An electric cylinder's barrel needs closing where the 35 mm rod comes out. Take the barrel's end face as datum. The barrel is 72 mm square with a 60 mm bore, and has four M6 threads at (±28, ±28) for screws 20 mm long, 19 mm deep.

The closure guides the rod in a bronze bush, 40 mm outside and 15 mm long, with a wiper of 43 × 5 mm ahead of it. A 56 × 2 O-ring seals it to the bore. Air must pass in and out through a sintered plug, 4 mm in diameter and 3 mm long. At the outer end stop, a rubber-like ring on the piston, 44 to 53 mm in diameter, lands 11 mm inside the barrel with 12 kN. With the rod fully in, its flange comes down to 12 mm above the datum. Dust settles on the rod. 600 a year.

Bush and wiper need 20 mm of length, but there is only 12 mm outside the barrel. So the cap goes inward as well: a 10 mm square plate, which leaves 2 mm under the rod's flange, and an 11 mm pilot of 59.9 mm that centres it in the bore and takes the stop ring on its end.

I mill it from 6061-T6 in two set-ups. The bush's bore is sunk 15 mm from inside and the wiper's 5 mm from outside. A 1 mm land with a 36 mm hole stays between them and stops both.

The M6 heads are sunk 6.5 mm, so that they stay below the flange. That leaves 3.5 mm under each head. A quarter of 12 kN, sheared round a 10 mm head, gives about 27 MPa. The screws reach 16.5 mm into the barrel.

The breathing hole, 2.5 mm, runs 26 mm off the axis, between the bush and the O-ring's groove, and ends in the plug's seat.

The part in FreeCAD (millimetres):

```python
"""Front cap. Drawn from its outer face, with the pilot upward."""

import FreeCAD as App
import Part
from FreeCAD import Vector

CLEAR = {3: 3.4, 4: 4.5, 5: 5.5, 6: 6.6, 8: 9, 10: 11, 16: 18}
LEAD_IN = 0.5
CAP_T = 10
BARREL_W = 72
BARREL_CORNER = 4
TIES = [(x, y) for x in (-28, 28) for y in (-28, 28)]
TIE_CBORE = 11
TIE_CBORE_H = 6.5
PILOT_D = 59.9
CAP_PILOT_H = 11
ORING_DEEP = 1.55
ORING_GROOVE_W = 2.6
ORING_AT = 2.7
BUSH_D, BUSH_L, WIPER_D, WIPER_H, CAP_LAND_D, VENT_X, VENT_D = 40, 15, 43, 5, 36, 26, 2.5
BREATHER_D = 4
BREATHER_SEAT = 3.5
UP = Vector(0, 0, 1)
DOWN = Vector(0, 0, -1)


def outline(points):
    return Part.Face(Part.makePolygon(points + points[:1]))


def half_section(points):
    """The face of a round piece, from (diameter, z) points."""
    return outline([Vector(d / 2, 0, z) for d, z in points])


def cut_corners(x0, x1, width, corner):
    y = width / 2
    return [(x1, corner - y), (x1, y - corner), (x1 - corner, y), (x0 + corner, y), (x0, y - corner), (x0, corner - y), (x0 + corner, -y), (x1 - corner, -y)]


def drill(shape, d, depth, at, direction):
    return shape.cut(Part.makeCylinder(d / 2, depth, at, direction))


def bore(shape, d, depth, at, direction, lead_in=LEAD_IN):
    shape = drill(shape, d, depth, at, direction)
    return shape.cut(Part.makeCone(d / 2 + lead_in, d / 2, lead_in, at, direction))


BARREL_OUTLINE = cut_corners(-BARREL_W / 2, BARREL_W / 2, BARREL_W, BARREL_CORNER)


def pilot(d, z, height):
    """The round nose that centres an end piece in the barrel, with its O-ring groove."""
    low, high, root = z + ORING_AT - ORING_GROOVE_W / 2, z + ORING_AT + ORING_GROOVE_W / 2, d - 2 * ORING_DEEP
    return half_section([(0, z), (d, z), (d, low), (root, low), (root, high), (d, high), (d, z + height - LEAD_IN), (d - 2 * LEAD_IN, z + height), (0, z + height)])


cap = outline([Vector(x, y, 0) for x, y in BARREL_OUTLINE]).extrude(Vector(0, 0, CAP_T))
nose = pilot(PILOT_D, CAP_T, CAP_PILOT_H).revolve(Vector(0, 0, 0), UP, 360)
cap = cap.fuse(nose).removeSplitter()

top = CAP_T + CAP_PILOT_H
cap = drill(cap, CAP_LAND_D, top, Vector(0, 0, top), DOWN)
cap = bore(cap, BUSH_D, BUSH_L, Vector(0, 0, top), DOWN)
# the barrel breathes through a filter plug
cap = drill(cap, VENT_D, top, Vector(VENT_X, 0, top), DOWN)

cap = bore(cap, WIPER_D, WIPER_H, Vector(0, 0, 0), UP)
cap = drill(cap, BREATHER_D, BREATHER_SEAT, Vector(VENT_X, 0, 0), UP)
for x, y in TIES:
    cap = drill(cap, CLEAR[6], CAP_T, Vector(x, y, 0), UP)
    cap = drill(cap, TIE_CBORE, TIE_CBORE_H, Vector(x, y, 0), UP)

result = cap
Part.show(result)
```
